The bone of a robot's upper arm, left or right. Datum: shoulder centre; x sideways, y rearward, z up.
- Ring above: underside at z = −46.5, with 4.5 mm holes at x = ±32.5, y = ±15.
- A rotary actuator, 54 mm square, hangs from the ring down to z = −128.5.
- Elbow cylinder: 28 mm wide, back face at y = −28, rod end at z = −188; M4 threads at x = ±10, z = −178 and −148; a 6 mm thrust dowel at z = −179. Force 5.3 kN.
- Guide rail below it: back face at y = −23, M4 threads from z = −201.5 down, four at 25 mm.
- Elbow: a 15 mm pin at y = −28, z = −325, inside a fork 48 mm wide.
- The fork's crank, 23 mm wide, swings in the middle of the hub. It holds an 8 mm pin 36 mm from the elbow's axis, 30° forward of straight down when the arm is straight.
- Elbow travel: 0 to 120°. The frame stops it 1° past each end: straight on the fork's base, 42 mm below the elbow's axis, and folded on the crank's pin.
- Oil hoses: one of 6 mm passes through the web on each side of the cylinder, near z = −180.
- Board case on the body side: M3 screws at y = −4, z = −99.5 and −192.5.
- Load: 36 kg, 431 mm from the datum, arm level.
- Four a year.

Cylinder, rail and elbow pin must stay in line under load, so all their seats are cut in one piece of 7075. It is milled from both sides, from behind and from the front, and its top is tapped in a jig.

Two side plates, 7 mm thick and 58 mm apart, pass the actuator with 2 mm on each side. A web joins them below it. The web is 11 mm thick behind the cylinder, where the dowel takes the thrust, and 6 mm behind the rail. At the elbow the sides draw in to a 46 mm hub for the fork.

With the arm level, the load bends the top joint with 36 × 9.81 × 0.385 = 136 N m. Over 30 mm between the screw rows that is 2.3 kN on each of two M4 screws.

Windows turn the sides into a lattice. The board's threads are on both sides, so one piece serves either arm.

CAD program (CadQuery, mm):

```python
"""Upper arm frame."""

import math
import cadquery as cq

ELBOW = (0, -28, -325)  # from the shoulder
TRAVEL = {"elbow": (0, 120)}
OVERRUN = 1  # the cylinders' axes meet their stops so far past their travel
PITCH = {4: 0.7}
CLEAR = {4: 4.5}  # ISO 273, medium
LEAD = 0.4  # lead-in chamfer of seats, spigots and pins
TIGHT = 0.03
FLANGE_FACE = 11
SLIDE_BACK = 16  # from the axis to the face opposite the valve
ELBOW_RAM_END = -188
SLIDE_SCREWS, SLIDE_DOWEL = [(x, z) for x in (-10, 10) for z in (10, 40)], (0, 9)  # the dowel takes the thrust
RAIL_FACE, RAIL_SCREWS = -21, [-13.5 - 25 * k for k in range(4)]  # in the barrel's frame
LINK_PIN = 8
PIVOT_PIN = 15
HUB = 23
BOARD_CASE_SCREW = 46.5
TWIST_FLANGE = -35.5
RING_SCREWS = [(x, y) for x in (-32.5, 32.5) for y in (-15, 15)]
ARM_IN, ARM_OUT, ARM_FRONT, ARM_BACK, ARM_WEB = 29, 36, -48, 24, -17
ELBOW_RAM_Y, ELBOW_CRANK, ELBOW_CRANK_ANGLE = -44, 36, 30
ARM_BOARD = (-4, -146)  # y and z of the board case
FORK_BASE = -42
BOTH = (-1, 1)


def polar(radius, degrees):
    return radius * math.cos(math.radians(degrees)), radius * math.sin(math.radians(degrees))


def spun(p, degrees):
    """A point of a sketch turned about its origin."""
    return polar(math.hypot(*p), math.degrees(math.atan2(p[1], p[0])) + degrees)


def outline(corners, radius=0):
    """A polygon with rounded corners, as arcs (start, middle, end); a third number gives a corner a radius of its own."""
    points, arcs = [cq.Vector(c[0], c[1]) for c in corners], []
    for k, p in enumerate(points):
        r = corners[k][2] if len(corners[k]) > 2 else radius
        a, b = (points[k - 1] - p).normalized(), (points[(k + 1) % len(points)] - p).normalized()
        half = math.acos(a.dot(b)) / 2
        arcs.append((p + a * (r / math.tan(half)), p + (a + b).normalized() * (r / math.sin(half) - r), p + b * (r / math.tan(half))))
    return arcs


def belt(*circles):
    """The outline that runs anticlockwise round circles (u, v, radius); it passes inside those with a negative radius."""
    normals = []
    for (u, v, r), (u2, v2, r2) in zip(circles, circles[1:] + circles[:1]):
        normals.append(math.atan2(v2 - v, u2 - u) - math.acos((r - r2) / math.hypot(u2 - u, v2 - v)))
    arcs = []
    for k, (u, v, r) in enumerate(circles):
        a = normals[k - 1]
        turn = (normals[k] - a) % math.tau if r >= 0 else -((a - normals[k]) % math.tau)
        arcs.append(tuple(cq.Vector(u + r * math.cos(a + turn * t), v + r * math.sin(a + turn * t)) for t in (0, 0.5, 1)))
    return arcs


def mirrored(half):
    """The corners of a symmetric outline from those of its right half."""
    return half + [(-c[0], *c[1:]) for c in reversed(half) if c[0]]


def pad(axis, arcs, a, b):
    """Extrudes an outline along an axis from a to b. It is drawn in (y, z) for X and (x, z) for Y."""
    sketch = cq.Workplane("YZ", origin=(a, 0, 0)) if axis == "X" else cq.Workplane("XZ", origin=(0, b, 0))
    here = arcs[0][0]
    sketch = sketch.moveTo(here.x, here.y)
    for start, middle, end in arcs:
        if (start - here).Length > 1e-6:
            sketch = sketch.lineTo(start.x, start.y)
        if (end - start).Length > 1e-6:
            sketch = sketch.threePointArc((middle.x, middle.y), (end.x, end.y))
        here = end
    return sketch.close().extrude(b - a)


RING_UNDER = TWIST_FLANGE - FLANGE_FACE
ELBOW_CRANK_PIN = polar(ELBOW_CRANK, -90 - ELBOW_CRANK_ANGLE)
ARM_WINDOWS = [[(-30, -93), (-12, -62), (10, -93)], [(-6, -61), (17, -61), (17, -92)], [(-22, -106), (17, -106), (17, -134), (-22, -126)], [(-11, -134), (17, -143), (-11, -176)], [(17, -152), (17, -186), (-11, -186)],
               [(-11, -199), (16, -199), (-11, -250)], [(-42, -109), (-31, -109), (-31, -154), (-42, -154)], [(-42, -169), (-31, -169), (-31, -194), (-42, -194)]]

_, y, z = ELBOW
seat, rail, web, waist, lug = ELBOW_RAM_Y + SLIDE_BACK, ELBOW_RAM_Y - RAIL_FACE, -136, -228, 14.5
lower = [(ARM_IN, waist + 2, 6.5), (lug, waist - 36, 6.5), (lug, z - 50, 0)]
heel = spun((26, FORK_BASE + 7), OVERRUN)  # stops the straight elbow on the fork's base
notch = [a - b for a, b in zip(spun(ELBOW_CRANK_PIN, -TRAVEL["elbow"][1] - OVERRUN), polar(12 - LINK_PIN / 2, 10))]  # stops the folded one on the crank's pin
braces = [(ARM_IN, -30, 0), (ARM_IN, -92, 3.5), (15, -97, 2), (15, -103, 2), (ARM_IN, -100, 3.5), (ARM_IN, -159, 3.5), (15, -159, 2), (15, -164, 2), (ARM_IN, -164, 3.5),
          (ARM_IN, -216, 3.5), (15, -198, 1), (15, -206, 1), (ARM_IN, waist + 3, 3.5), *lower[1:]]

p = pad("X", belt((ARM_BACK, RING_UNDER, 0), (-ARM_BACK, RING_UNDER, 0), (ARM_FRONT + 12, -88, 12), (ARM_FRONT + 12, -262, 12), (y + notch[0], z + notch[1], -12), (y, z, 13), (y + heel[0], z + heel[1], 7), (y + 27, z + 8, -12), (ARM_BACK - 20, -205, 20)), -ARM_OUT, ARM_OUT)
p = p.intersect(pad("Y", outline(mirrored([(ARM_OUT, -30, 0), (ARM_OUT, waist, 12), (HUB, waist - 34, 12), (HUB, z - 50, 0)])), -60, 40))
p = p.cut(pad("Y", outline(mirrored(braces)), -60, seat))
p = p.cut(pad("Y", outline(mirrored([(lug, ELBOW_RAM_END, 3.5), (lug, z, 0)])), -60, rail))
p = p.cut(pad("Y", outline(mirrored([(ARM_IN, -30, 0), *lower])), ARM_WEB, 40))
p = p.cut(pad("Y", outline(mirrored([(ARM_IN, -20), (ARM_IN, web)]), 6.5), seat, 40))
p = p.cut(pad("Y", outline(mirrored([(lug, ELBOW_RAM_END - 103), (lug, z - 60)]), 6.5), -60, 40))
for s in BOTH:
    p = p.cut(pad("Y", outline([(s * 15.8, -196), (s * 28.5, -196), (s * 28.5, -168), (s * 15.8, -168)], 6.3), -60, 40))
for window in ARM_WINDOWS:
    p = p.cut(pad("X", outline(window, 3.5), -ARM_OUT, ARM_OUT))

# Screw holes for the bolted cylinder and its rail, from the web's rear face
mount = cq.Workplane("XZ", origin=(0, ARM_WEB, ELBOW_RAM_END))
p = p.cut(mount.pushPoints(SLIDE_SCREWS).circle(CLEAR[4] / 2).extrude(ARM_WEB - seat))
p = p.cut(mount.pushPoints([SLIDE_DOWEL]).circle(6.1 / 2).extrude(ARM_WEB - seat))
p = p.cut(mount.pushPoints([(0, k) for k in RAIL_SCREWS]).circle(CLEAR[4] / 2).extrude(ARM_WEB - rail))

# A reamed hole right through, with a lead-in on its + side
pin = (PIVOT_PIN - TIGHT) / 2
p = p.cut(
    cq.Workplane("XY", origin=(0, y, z))
    .polyline([(-HUB, 0), (HUB, 0), (HUB, pin + LEAD), (HUB - LEAD, pin), (-HUB, pin)])
    .close()
    .revolve(360, (0, 0), (1, 0))
)

# Blind threads, with their core hole drilled on for the tap's lead
ring = cq.Workplane("XY", origin=(0, 0, RING_UNDER)).pushPoints(RING_SCREWS)
p = p.cut(ring.circle(4 / 2).extrude(-9))
p = p.cut(ring.circle((4 - PITCH[4]) / 2).extrude(-11))

# Screws of the board case, through both side walls
p = p.cut(
    cq.Workplane("YZ", origin=(-ARM_OUT, 0, 0))
    .pushPoints([(ARM_BOARD[0], ARM_BOARD[1] + s * BOARD_CASE_SCREW) for s in BOTH])
    .circle(3 / 2)
    .extrude(2 * ARM_OUT)
)

result = p
```
